A small brushed motor in a toy turns at 10,000 rpm under load, and this worm takes its drive to an acetal wheel with 20 straight teeth of module 0.5, at 20 to 1. Measured from the motor's front face, its knurled 2 mm shaft stands out 9 mm, a boss round it 1.6 mm, and the wheel's axis crosses at 7.1 mm, 7.5 mm to the side of the shaft. The motor gives 0.0007 N m in use and a clutch further on slips at about 0.002 N m here; the worm must stay on its shaft without a key, in greased indoor service, and 400,000 are needed a year.

Twenty to one on a 20-tooth wheel means a single start with a lead of π × 0.5 = 1.57 mm. The wheel's pitch diameter is 10 mm, so the 7.5 mm between axes leaves 5 mm for the worm's. The lead angle is then 5.7°.

The thread slides at about 2.6 m/s. Nylon on acetal wears less than acetal on itself, so the worm is nylon. It is moulded, because cutting 400,000 threads would cost far more. The mould parts through the axis. Flanks of 20° release past a lead angle of 5.7° except in the last 13° (crest) to 20° (root) before the parting line: there they would hook under, by up to 0.04 mm at the root, and the thread would drag. So the flanks run straight out from the parting line until they meet the helix again, after 27° at the crest and 44° at the root. This takes up to 0.05 mm off the thread, and the wheel lags by 0.5° at most, twice a turn of the worm.

The worm is 8 mm long and ends 2 mm from the motor's face, clear of the boss. Its 1.92 mm bore presses onto the knurl and is blind, 7 mm deep, so the shaft's end sets the position. Between bore and thread root 0.9 mm of nylon remains.

The model, in build123d:

```python
"""Worm. One start, right hand; its groove crosses +x at z = 0. The motor's shaft stops on the floor of its bore.
z = 0 is the free end, and z runs toward the motor, whose front face is at z = 10. WORM_X and MOTOR_X place that end and that face from the gearbox's output shaft."""

import math
from build123d import *

DRAFT = 1
LEAD_IN = 0.3
MODULE = 0.5
BACKLASH = 0.1
WORM_D, WORM_L, WORM_X, WORM_LEAD, WORM_BORE = 5, 8, 15.4, math.pi * MODULE, 1.92
MOTOR_SHAFT_L = 9
MOTOR_X = 25.4


def strokes(points):
    """The edges through corners (a, b); a point in square brackets lies on an arc between its neighbours."""
    edges, ring = [], [*points, points[0]]
    for k, p in enumerate(points):
        if isinstance(p, list):
            edges.append(Edge.make_three_point_arc(ring[k - 1], tuple(p), ring[k + 1]))
        elif not isinstance(ring[k + 1], list):
            edges.append(Edge.make_line(p, ring[k + 1]))
    return edges


def outline(points):
    return Face(Wire(strokes(points)))


def peg(at, d, start, end, on=Plane.YZ, draft=DRAFT):
    """A round post or hole along the plane's normal, d across at start; it narrows toward end by the draft."""
    base = Plane(on.from_local_coords((*at, start)), on.x_dir, on.z_dir * math.copysign(1, end - start))
    high = abs(end - start)
    return Solid.make_cone(d / 2, d / 2 - high * math.tan(math.radians(draft)), high, base) if draft else Solid.make_cylinder(d / 2, high, base)


def drill(at, d, start, end, on=Plane.YZ):
    return peg(at, d, start, end, on, 0)


def lead_in(at, d, mouth, way, on=Plane.YZ, size=LEAD_IN):
    """The chamfer at the mouth of a bore that runs along the plane's normal (way 1) or against it."""
    return peg(at, d + 2 * size + 0.2, mouth - way * 0.1, mouth + way * (size + 0.1), on, 45)


def cut(*shapes):
    for shape in shapes:
        add(shape, mode=Mode.SUBTRACT)


r, flank = WORM_D / 2, math.tan(math.radians(20))
gap = lambda radius: WORM_LEAD / 4 + BACKLASH / 5 + (radius - r) * flank
root, low, high = r - 1.2 * MODULE, r - 1.6 * MODULE, r + MODULE + 0.1  # the groove is cut too deep, and a core fills it up to the root
groove = Solid.sweep(Plane.XZ * outline([(low, -gap(low)), (high, -gap(high)), (high, gap(high)), (low, gap(low))]), Wire([Edge.make_helix(WORM_LEAD, WORM_LEAD, r)]), is_frenet=True)
# The mould parts in the plane YZ and opens along x: the relief runs the flanks straight out from there
tip = r - gap(r) / flank  # where the flanks of a groove would meet
relief = Solid.extrude(Plane.YZ.offset(-high) * outline([(tip, 0), (high, -gap(high)), (high, gap(high))]), (2 * high, 0, 0))
with BuildPart() as worm:
    add(Rot(0, 0, 180) * drill((0, 0), WORM_D + 2 * MODULE, 0, WORM_L, Plane.XY))
    cut(*(Pos(0, 0, k * WORM_LEAD) * groove for k in range(-1, 6)))
    cut(*(Pos(0, 0, (k / 2 + 0.25) * WORM_LEAD) * Rot(0, 0, 180 * k) * relief for k in range(-1, 11)))  # on +y and -y in turn
    add(Rot(0, 0, 180) * drill((0, 0), 2 * root, 0, WORM_L, Plane.XY))
    cut(drill((0, 0), WORM_BORE, MOTOR_X - MOTOR_SHAFT_L - WORM_X, WORM_L + 1, Plane.XY), lead_in((0, 0), WORM_BORE, WORM_L, -1, Plane.XY, 0.2))

result = worm.part
```
